Each motor of a spraying drone stands on a box that holds its speed controller. Design that box; 1,800 are needed a year.

Datum: motor axis, with z measured up from the arm's centre line and x outward.
- A flat lid closes it from below at z = 22.
- The motor's foot, 70 mm across, stands on it at z = 41. Above z = 47 the motor is 88 mm across.
- The foot has a 24 mm bore. The lower bearing sits in it from z = 45 up and must not drop out. Water that gets under it must drain. The turning shaft and its circlip reach below the bearing to z = 42.5, and sweep 18 mm across.
- Four M4 screws pass through from below at (±21, ±21.5).
- Phase leads rise at x = 27 in a 12.5 mm bush.
- The controller's board is 31 mm wide, from x = −62 to 34. The unit is potted and 14.8 mm deep, heat plate upward.
- The controller must be cooled by the propeller's wash.
- Rain, spray, 0 to 40 °C.

The box has to carry heat away, stand square under a motor and locate its bearing bore. I mill it from 6061-T6. At 1,800 a year this avoids a casting die, and pilot and motor seat are cut in one setting.

The pocket is 16.5 mm deep, 1.7 mm more than the controller. Side walls are 2 mm, thicker outboard, and the roof 2.5 mm. Most of the heat plate lies under the motor's foot, so its heat must run sideways through the roof to the side walls and fins before it meets the air. The motor's rim also shields much of the side walls from the wash. Whether the controller stays cool enough is therefore open: log its temperature in a loaded hover at 40 °C and compare it with its maker's limit. If it runs too hot, the fins must be taller. Pillars surround the four screws and carry the motor's clamping force. They leave 34 mm between them for the 31 mm board.

On the roof a ring of 23.94 mm enters the motor's bore. It centres the foot, and its top at z = 44.8 keeps the bearing in with 0.2 mm to spare. A groove 4 mm wide cuts through the ring and 1 mm into the roof, and drains to both sides.

Fins 3.8 mm high stand only inboard of x = −48, beyond the motor's rim, where the wash reaches them. Small notches are cut in the lower side edges at the screws.

CAD program (CadQuery, mm):

```python
"""Controller housing."""

import cadquery as cq

BOTH = (-1, 1)
CLEAR = {3: 3.4, 4: 4.5, 5: 5.5}  # ISO 273 clearance holes
POD_HALF = 26
POD_GROOVE = 8
MOTOR_HOLES = [(sx * 21, sy * 21.5) for sx in BOTH for sy in BOTH]
PHASE_X = 27
PHASE_HOLE = 12.5
BOX_X, BOX_Z, BOX_WALL, BOX_ROOF, BOX_R, BOX_PILLAR = (-68, 38), (22, 41), 2, 2.5, 5, 4.5
FIN_X, FIN_TOP, FIN_SLOT, FIN_SLOTS, BOX_NOTCH = -48, 44.8, 4, (-16, -8, 0, 8, 16), (14, 1.2, 3)
DRAIN_DEPTH = 1
BEARING = (12, 24, 6)
LIP_D = 20.5


def box_pocket():
    """The room for the speed controller, with a pillar at each motor screw"""
    wall, (x0, x1) = POD_HALF - BOX_WALL, (BOX_X[0] + BOX_WALL, BOX_X[1] - BOX_WALL)
    px, py = MOTOR_HOLES[-1]
    near, r = py - BOX_PILLAR, 4.5
    side = [(x0, wall), (-px - 11, wall), (-px - 4, near), (-px + 4, near), (-px + 11, wall), (px - 11, wall), (px - 4, near), (x1, near)]
    middle = (near + wall) / 2
    return (
        cq.Workplane("XY", origin=(0, 0, BOX_Z[0]))
        .polyline([*side, *[(x, -y) for x, y in side[::-1]]])
        .close()
        .extrude(BOX_Z[1] - BOX_ROOF - BOX_Z[0])
        .edges("|Z")
        .filter(lambda e: abs(e.Center().y) < middle and e.Center().x < x1 - 1)
        .fillet(3)
        .edges("|Z")
        .filter(lambda e: abs(e.Center().y) > middle or e.Center().x > x1 - 1)
        .fillet(r)
    )


BOX_NOTCHES = [(x, (POD_HALF + POD_GROOVE / 2 - BOX_NOTCH[1]) * (1 if y > 0 else -1)) for x, y in MOTOR_HOLES]

base = cq.Workplane("XY", origin=(0, 0, BOX_Z[0]))

housing = (
    base.center(sum(BOX_X) / 2, 0)
    .box(BOX_X[1] - BOX_X[0], 2 * POD_HALF, FIN_TOP - BOX_Z[0], centered=(True, True, False))
    .edges("|Z")
    .fillet(BOX_R)
)

# pilot for the motor base; it also keeps the bearings in
pilot = (
    cq.Workplane("XY", origin=(0, 0, BOX_Z[1]))
    .circle(BEARING[1] / 2 - 0.03)
    .circle(LIP_D / 2)
    .extrude(10)
)
fin_gaps = (
    cq.Workplane("XY", origin=(FIN_X, 0, BOX_Z[1]))
    .box(100, 60, 10, centered=(False, True, False))
    .pushPoints([(0, y) for y in FIN_SLOTS])
    .rect(60, FIN_SLOT)
    .extrude(10)
)
housing = housing.cut(fin_gaps.cut(pilot)).cut(box_pocket())

motor_holes = base.pushPoints(MOTOR_HOLES).circle(CLEAR[4] / 2).extrude(FIN_TOP - BOX_Z[0])
phase_hole = base.pushPoints([(PHASE_X, 0)]).circle(PHASE_HOLE / 2).extrude(FIN_TOP - BOX_Z[0])
housing = housing.cut(motor_holes).cut(phase_hole)

# drains the room under the bearings to both sides
drain = cq.Workplane("XY", origin=(0, 0, BOX_Z[1] - DRAIN_DEPTH)).box(
    FIN_SLOT, 2 * POD_HALF, 10, centered=(True, True, False)
)
notches = base.pushPoints(BOX_NOTCHES).slot2D(BOX_NOTCH[0], POD_GROOVE).extrude(BOX_NOTCH[2])

result = housing.cut(drain).cut(notches)
```
